When a grooming table is folded for carrying, one leg of its outer frame has to be held so that the frame, about 1.5 kg, doesn't swing out. The leg is a 25 mm round tube, coated to 25.1 mm. Folded, its axis lies 53.6 mm below the plywood top's underside, practically parallel to it. It arrives by swinging straight up toward the board, and must go in and come out with a hand's push, several times a week for years. The holder is fixed under the board, where it may get wet. One per table makes 20,000 a year.

A spring catch with no moving parts is enough: a C that the leg snaps into. Acetal suits it, as it springs back after many cycles and water doesn't affect it. The clip is injection moulded in one piece.

The C has a 12.5 mm inner radius and wraps 238° round the tube. Its mouth is 21.5 mm wide at mid-length, so each jaw gives about 1.8 mm as the leg passes. The mouth faces away from the board, in line with the leg's swing.

A stem carries the C down from a foot, 60 x 30 mm, with two 6 mm screw holes 42 mm apart. They lie either side of the stem, where a driver reaches them past the C.

Foot, stem and jaws are all 3 mm thick at the middle, so that they cool evenly. The mould parts there, and 1° of draft each way thins them to 2.5 mm at the edges. The screw holes run across the mould's opening, so two pins on a slide behind the foot form them. Small fillets at the stem's ends ease the corners where the jaws bend.

CAD program (CadQuery, mm):

```python
"""Leg clip."""

from math import acos, cos, pi, radians, sin, tan
import cadquery as cq

BRACKET_HOLE = 6
TUBE_D = 25
TALL_EAR = 44
LEFT_FOLD = 88.8
CLIP_W, CLIP_WALL, CLIP_WRAP, CLIP_FOOT, CLIP_HOLES = 30, 3, 119, 60, (-21, 21)
CLIP_R = (TUBE_D + CLIP_WALL) / 2
CLIP_AT = 460  # along the leg, from the frame's hinge, which lies TALL_EAR below the board
CLIP_DROP = CLIP_AT * cos(radians(LEFT_FOLD)) + TALL_EAR


def polar(radius, angle):
    return radius * cos(angle), radius * sin(angle)


def clip_section(z, inset):
    """The clip's outline at height z, with every side moved inward by inset."""
    r = CLIP_WALL / 2 - inset  # half the wall
    fillet = CLIP_WALL / 2 + inset
    outer, inner = CLIP_R + r, CLIP_R - r
    tip = radians(90 - CLIP_WRAP)
    root = acos(CLIP_WALL / (outer + fillet))  # direction of the fillet between stem and C
    stem_bottom = (outer + fillet) * sin(root)
    foot_end = CLIP_FOOT / 2 - inset
    foot_top = CLIP_DROP - inset
    foot_bottom = CLIP_DROP - CLIP_WALL + inset

    return (
        cq.Workplane("XY", origin=(0, 0, z))
        # foot and right side of the stem
        .moveTo(-foot_end, foot_top)
        .lineTo(foot_end, foot_top)
        .lineTo(foot_end, foot_bottom)
        .lineTo(CLIP_WALL, foot_bottom)
        .tangentArcPoint((r, foot_bottom - fillet), relative=False)
        .lineTo(r, stem_bottom)
        .tangentArcPoint(polar(outer, root), relative=False)
        # the C, with round tips
        .tangentArcPoint(polar(outer, tip), relative=False)
        .tangentArcPoint(polar(inner, tip), relative=False)
        .tangentArcPoint(polar(inner, pi - tip), relative=False)
        .tangentArcPoint(polar(outer, pi - tip), relative=False)
        .tangentArcPoint(polar(outer, pi - root), relative=False)
        # left side of the stem, back to the foot
        .tangentArcPoint((-r, stem_bottom), relative=False)
        .lineTo(-r, foot_bottom - fillet)
        .tangentArcPoint((-CLIP_WALL, foot_bottom), relative=False)
        .lineTo(-foot_end, foot_bottom)
        .close()
        .val()
    )


def clip_body():
    """A foot, a stem and a C that snaps round a folded leg; the origin is on the leg's axis, y points to the board."""
    half_w = CLIP_W / 2
    half = cq.Solid.makeLoft(
        [clip_section(0, 0), clip_section(half_w, half_w * tan(radians(1)))], True
    )
    return cq.Workplane(obj=half).mirror("XY", union=True)


body = clip_body()
holes = (
    cq.Workplane("XZ", origin=(0, CLIP_DROP, 0))
    .pushPoints([(x, 0) for x in CLIP_HOLES])
    .circle(BRACKET_HOLE / 2)
    .extrude(CLIP_WALL + 1, both=True)
)

result = body.cut(holes)
```
